At the fingertip end of a therapy glove's rubber bellows, something must close the bore for good. The bore is 12.3 mm in a cuff of 14.2 mm outside, and a split ring 7 mm long with a 14.4 mm bore clamps the cuff. With the origin at the ring's middle and y pointing into the bellows, the cuff begins at y = −2.3 mm and the folds at +3.5 mm. Outside the ring, a hood leaves a pocket 16 mm across. Its end wall leans with the draft, from y = −5.1 mm at the pocket's open side to −4.9 mm opposite. The air changes between +100 and −60 kPa at every stroke and is proofed at 135 kPa. A year's sets take 200,000 pieces.

Shape follows from the shallow pocket: only 1.4 to 1.6 mm is free between ring and hood. I make a thin cup in ABS, its closed end outward, with a flange of 15.8 mm. The flange is 1.3 mm deep at its middle and 1.05 mm at its rim, and stays 0.1 mm clear of the pocket's end.

The cup's floor over its 10 mm bore is 1.4 mm thick in the middle and 1.3 mm at the edge, where the stress is highest. At proof pressure it bends to 0.75 × 0.135 × 5² / 1.3² = 1.5 MPa, so it needs no ribs. Hollowing the cup keeps most of its wall near that thickness. Only beside the flange is it just over 2 mm; a slight sink can show there, but it lies outside the bond and does no harm.

The cuff is bonded on a 12.7 mm land under the ring. A 13.7 mm shoulder beyond the ring keeps pressure from driving the plug out. Bare, it would slip through the 14.4 mm bore, but the rubber stretched over it brings it to over 15 mm. The flange keeps suction from drawing the plug in.

The flange has just 0.1 mm to the pocket at its sides. A gate scar would foul the hood, so one side has a flat 0.5 mm deep, and the mould is gated there.

The part in OpenSCAD (millimetres):

```openscad
// Tip plug. A flat on its flange keeps the gate's scar clear of the hood.

$fn = 96;

NECK_D = 14.6;
BELLOWS_BORE = 12.3;
COLLAR_BORE = NECK_D - 0.2;
COLLAR_W = 7;
LID_PLAY = 0.1;
CUFF_END = 2.3;
CUFF_LAND = 12.7;
CUFF_BARB = 13.7;
CUFF_CONE = 2;
NIPPLE_BORE = 10;
NIPPLE_FLANGE = [15.8, 1.3];
GATE_FLAT = 0.5;
NIPPLE_FACE = -COLLAR_W / 2 - LID_PLAY;
NIPPLE_SEAT = NIPPLE_FACE - NIPPLE_FLANGE[1];
CUFF_BARB_Y = COLLAR_W / 2 + 0.5;

function unit(v) = v / norm(v);

// The points of an arc of the given radius that rounds a corner between its neighbours.
function arc(before, corner, after, radius, steps = 16) =
    let (
        a = unit(before - corner),
        b = unit(after - corner),
        half = acos(a * b) / 2,
        centre = corner + unit(a + b) * radius / sin(half),
        start = corner + a * radius / tan(half) - centre,
        from = atan2(start[1], start[0]),
        sweep = sign(cross(b, a)) * (180 - 2 * half)
    )
    [for (i = [0:steps]) let (t = from + sweep * i / steps) centre + radius * [cos(t), sin(t)]];

// A flat face from its corners [u, v] or [u, v, radius].
module pattern(corners) {
    n = len(corners);
    spots = [for (c = corners) [c[0], c[1]]];
    polygon([
        for (k = [0:n - 1])
            each len(corners[k]) > 2
                ? arc(spots[(k + n - 1) % n], spots[k], spots[(k + 1) % n], corners[k][2])
                : [spots[k]]
    ]);
}

// A solid of revolution about Y from its half section [radius, y].
module turned(profile) {
    rotate([-90, 0, 0])
        rotate_extrude()
            pattern(profile);
}

// Half section [radius, y] of a flange and what a cuff is pushed on. The cuff is bonded to the land with cyanoacrylate, and the collar (the split ring) grips it there;
// the barb stretches the first fold by a tenth, and with that rubber over it can't pass the collar.
function spigot() =
    let (
        flange = NIPPLE_FLANGE[0] / 2,
        hub = COLLAR_BORE / 2 - LID_PLAY,
        bore = NIPPLE_BORE / 2,
        tip = CUFF_BARB_Y + CUFF_CONE
    )
    [
        [flange, NIPPLE_SEAT + 0.15, 0.4],
        [flange, NIPPLE_FACE - 0.1],
        [hub, NIPPLE_FACE],
        [hub, -CUFF_END],
        [CUFF_LAND / 2, -CUFF_END],
        [CUFF_LAND / 2, CUFF_BARB_Y],
        [CUFF_BARB / 2, CUFF_BARB_Y],
        [BELLOWS_BORE / 2 - 0.2, tip],
        [bore + 0.06, tip],
        [bore - 0.06, NIPPLE_FACE + 0.1, 0.5]
    ];

module cup() {
    turned([[0, NIPPLE_SEAT], each spigot(), [0, NIPPLE_FACE + 0.1]]);
}

module plug() {
    size = NIPPLE_FLANGE[0];
    difference() {
        cup();
        translate([size / 2 - GATE_FLAT, -size / 2, -size / 2])
            cube(size);
    }
}

plug();
```
